Two 688 ball bearings (8 x 16 x 5) carry the output shaft of a small screwdriver. They share one 16 H7 bore in a steel nose. We need the piece that keeps their outer rings 12 mm apart, face to face.

Take its front face as the datum: one outer ring bears at 0, the other at 12. Each ring's end face reaches from 13.6 to 15.6 mm in diameter; the shields lie inside that. A sleeve of 10 mm, also 12 mm long, keeps the inner rings apart; it turns with the shaft at 1,000 rpm in the middle and must not be touched.

A threaded ring clamps the stack from behind. The operator's push goes through another bearing. The piece must slide in by hand. Greased, dry surroundings; 1,000 a year.

This is a plain ring under a light, even clamp, so free-cutting steel turned from bar is enough. Its length is exactly the 12 mm between the bearings. It must match the turning sleeve's: a difference beyond the bearings' small end play loads their balls sideways. Measure both and pair them to within 0.01 mm.

The outside is 15.94 mm, which leaves 0.03 mm all round in the 16 mm bore: it slides in by hand and still sits central. The bore is 14 mm. That keeps the end faces off the shields, which start at 13.6, and leaves 2 mm round the turning sleeve. The wall is 0.97 mm. Chamfers of 0.2 mm on the outer edges help it into the bore and leave a contact face from 14 to 15.54 mm, all of it on the outer rings.

CAD program (build123d, mm):

```python
"""Outer spacer."""

from build123d import *

LEAD = 0.3  # default chamfer of rod(); this piece has 0.2
WEB_RELIEF_D = 14
BEARING_D = 16
SPACER_L = 12


def rod(d, length, lead=LEAD):
    """Profile of a plain round with both ends chamfered."""
    return [(d - 2 * lead, 0), (d, lead), (d, length - lead), (d - 2 * lead, length)]


def half_section(outside, inside=None):
    """Half section of a round piece about z, from its outside and inside profiles."""
    inside = inside or [(0, outside[0][1]), (0, outside[-1][1])]
    with BuildSketch(Plane.XZ) as section:
        Polygon(*[(d / 2, z) for d, z in outside + inside[::-1]], align=None)
    return section.sketch


OUTER_SPACER = rod(BEARING_D - 0.06, SPACER_L, 0.2), [(WEB_RELIEF_D, 0), (WEB_RELIEF_D, SPACER_L)]

with BuildPart() as spacer:
    revolve(half_section(*OUTER_SPACER))

result = spacer.part
```
